A lock's lever has to come back to one definite middle position after the key has turned it 45° either way. This spring does that.

- It sits round the lever's drum, 26.4 mm across. x is measured along the axis from the lever's outer face; a step seats the coil near x 6.3, and the housing begins at x 12.9.
- On one side, the lever carries a finger (radius 15.3 to 16.9) and the housing a post (17.3 to 20.3). Both lie in one wedge that narrows outward by 16° a side: 7 mm wide at radius 15.3, 4.2 at 20.3.
- Finger and post both span x 4 to 13.
- Torque in the middle: 100 to 150 N mm, in both directions.
- Wet, -40 to 80 °C, 5,000 turns.
- 200,000 a year.

One torsion spring can serve both directions if its legs straddle finger and post. The finger then carries one leg away while the post holds the other, and the coil always winds tighter. In the middle both legs press inward, so the position is firm.

Stainless 301 spring wire suits the wet, and a CNC coiler bends coil, knees and legs in one run.

With 1.1 mm wire, a 14.45 mm mean radius and just over four turns, the rate is 190,000 × 1.1⁴ / (64 × 28.9 × 4.05) = 37 N mm/rad. A preload of 190° gives about 125 N mm. At 45° the stress is about 1,200 MPa.

The coil's bore is 27.8 mm fitted and shrinks to about 26.9 at the stop, still clear of the drum. It ends near x 12.6, short of the housing. The legs lean 16° to lie flat on the wedge, and their 6 mm length takes them past the post's outer end.

The model shows the spring as fitted, already wound up by the preload. Coiled to that shape it would give no torque in the middle. The coiler must make it 190° slacker: the same wire in 4.05 - 190/360 = 3.52 turns, at a mean diameter of 28.9 × 4.05 / 3.52 = 33.2 mm.

The model, in CadQuery:

```python
"""Return spring, drawn as fitted: wound up 190° from the free shape to which it is coiled."""

import math

import cadquery as cq

WIRE, COIL_R, COIL_X, COIL_PITCH, COILS = 1.1, 14.45, 6.3, 1.42, 4
KNEE_R, KNEE_ANGLE, LEG_LEAN, LEG_L = 1.4, 9, 16, 6
COIL_WRAP = 360 * COILS + 2 * KNEE_ANGLE
COIL_END_X = COIL_X + COIL_PITCH * COIL_WRAP / 360


def spring_leg(side, x):
    """Knee and leg of the return spring, outward from the coil; side 1 lies over the post, -1 under it."""

    def polar(radius, angle):
        a = math.radians(angle)
        return cq.Vector(0, radius * math.cos(a), side * radius * math.sin(a))

    centre = cq.Vector(x, 0, 0) + polar(COIL_R + KNEE_R, 180 - KNEE_ANGLE)
    start = centre + polar(KNEE_R, -KNEE_ANGLE)
    middle = centre + polar(KNEE_R, (90 + LEG_LEAN - KNEE_ANGLE) / 2)
    end = centre + polar(KNEE_R, 90 + LEG_LEAN)
    tip = end + polar(LEG_L, 180 + LEG_LEAN)
    return start, middle, end, tip


def return_spring_path():
    start, middle, end, tip = spring_leg(-1, COIL_X)
    last_start, last_middle, last_end, last_tip = spring_leg(1, COIL_END_X)
    coil_plane = cq.Plane(
        origin=(COIL_X, 0, 0), xDir=start - cq.Vector(COIL_X, 0, 0), normal=(1, 0, 0)
    )
    coil = cq.Wire.makeHelix(COIL_PITCH, COIL_END_X - COIL_X, COIL_R, lefthand=True)
    return cq.Wire.assembleEdges(
        [
            cq.Edge.makeLine(tip, end),
            cq.Edge.makeThreePointArc(end, middle, start),
            coil.moved(coil_plane.location).Edges()[0],
            cq.Edge.makeThreePointArc(last_start, last_middle, last_end),
            cq.Edge.makeLine(last_end, last_tip),
        ]
    )


path = cq.Workplane(obj=return_spring_path())
diameter = WIRE

_, _, leg_start, leg_tip = spring_leg(-1, COIL_X)

result = (
    cq.Workplane(cq.Plane(origin=leg_tip, normal=leg_start - leg_tip))
    .circle(diameter / 2)
    .sweep(path, transition="transformed")
)
```
